Please design the plate that ties an electric cylinder to its machine and carries its two guide bushes. Take the cylinder axis as x = y = 0 and the plate's rear face as z = 0.

Behind it stands a 52 mm square barrel with four M4 threads on a 42 mm square. A cap on the barrel has a 45 mm collar, 3 mm high, which the plate must centre and clamp. A 25 mm rod passes through, with a wiper lip ending at z = 6. Switches 4 mm wide slide into barrel slots at x = ±14 on both Y faces.

Guide bushes sit at x = ±52: body 21 mm, flange 32 mm square and 6 mm thick, four M4 screws on a 32 mm circle. The machine lies on the front face, with M5 screws on 144 x 40 mm; nothing may stand above that face. Axial load is 1,500 N both ways. Width is limited to 60 mm, length to 175 mm. Yearly need: 500.

The three axes must stay parallel, so I mill the plate from 6061-T6 flat bar and bore all three in one set-up. It measures 156 x 52 x 10 mm.

The worst section lies 12 mm off the axis, where rod hole, collar recess and switch notches all take metal. Half the load, 750 N, acts 51 mm from the barrel screws: 38,250 N mm on about 170 mm³ gives some 225 N/mm² without the barrel's support. That is close to this alloy's yield of about 240, so the plate is to be tested.

Bush flanges sink into 32.5 mm square pockets, 6.2 mm deep, and so lie 0.2 mm below the machine face. The pocket corners are rounded for the cutter. Barrel screws have 4.5 mm deep counterbores. A small cone behind the rod hole gives the wiper's lip room, and four edge notches, 5.4 mm wide, let the switches in with the plate fitted.

The model, in build123d:

```python
"""Mounting plate."""

import math
from build123d import *

EDGE = 0.5  # chamfer of edges and lead-ins
CLEAR = {2.5: 2.9, 3: 3.4, 4: 4.5, 6: 6.6, 12: 12.5}
CBORE_D, CBORE_DEPTH = 7.5, 4.5  # for M4 heads
BARREL_W = 52
TIE_PITCH = 42
SLOT_PITCH = 28
CAP_COLLAR_D = 45
CAP_COLLAR_T = 3
MOUNT_L, MOUNT_T, CORNER, MOUNT_HOLES, ROD_HOLE_D = 156, 10, 3, (144, 40), 27
LIP_CHAMFER = 1.5  # room for the wiper's lip under the rod hole
NOTCH_W, NOTCH_DEPTH = 5.4, 5.5
NOTCH_R = 1.6  # a 3 mm cutter leaves the corners round
GUIDE_PITCH = 104
BUSH_D = 21
BUSH_FLANGE_T = 6
BUSH_PCD = 32
POCKET_W, POCKET_R, POCKET_DEPTH = 32.5, 2.75, BUSH_FLANGE_T + 0.2  # the flanges stay just under the mounting face


def corners(width, height):
    return [(i * width / 2, j * height / 2) for i, j in ((1, 1), (-1, 1), (-1, -1), (1, -1))]


def bolt_circle(diameter):
    """Four places on the diagonals."""
    side = diameter * math.cos(math.radians(45))
    return corners(side, side)


TIES = corners(TIE_PITCH, TIE_PITCH)
GUIDES = [(-GUIDE_PITCH / 2, 0), (GUIDE_PITCH / 2, 0)]
BUSH_SCREWS = [(guide + x, y) for guide, _ in GUIDES for x, y in bolt_circle(BUSH_PCD)]
UP = (Align.CENTER, Align.CENTER, Align.MIN)


def underside(z=0):
    return Plane((0, 0, z), x_dir=(1, 0, 0), z_dir=(0, 0, -1))


with BuildPart() as plate:
    Box(MOUNT_L, BARREL_W, MOUNT_T, align=UP)
    chamfer(plate.edges().filter_by(Axis.Z), CORNER)
    chamfer(plate.edges().group_by(Axis.Z)[-1], EDGE)
    with BuildSketch():  # the switches slide into the barrel through these notches
        with Locations(*corners(SLOT_PITCH, BARREL_W)):
            RectangleRounded(NOTCH_W, 2 * NOTCH_DEPTH, NOTCH_R)
    extrude(amount=MOUNT_T, mode=Mode.SUBTRACT)
    with BuildSketch(Plane.XY.offset(MOUNT_T)):
        with Locations(*GUIDES):
            RectangleRounded(POCKET_W, POCKET_W, POCKET_R)
    extrude(amount=-POCKET_DEPTH, mode=Mode.SUBTRACT)
    with Locations((0, 0, MOUNT_T)):
        with Locations(*GUIDES):
            Hole(BUSH_D / 2)  # centres a flanged LM12 bush
        with Locations(*BUSH_SCREWS):
            Hole(CLEAR[4] / 2)
        with Locations(*corners(*MOUNT_HOLES)):
            Hole(5 / 2)
        with Locations(*TIES):
            CounterBoreHole(CLEAR[4] / 2, CBORE_D / 2, CBORE_DEPTH)
    with Locations(underside()):
        CounterBoreHole(ROD_HOLE_D / 2, CAP_COLLAR_D / 2, CAP_COLLAR_T)
    with Locations((0, 0, CAP_COLLAR_T)):
        Cone(ROD_HOLE_D / 2 + LIP_CHAMFER, ROD_HOLE_D / 2, LIP_CHAMFER, align=UP, mode=Mode.SUBTRACT)

result = plate.part
```
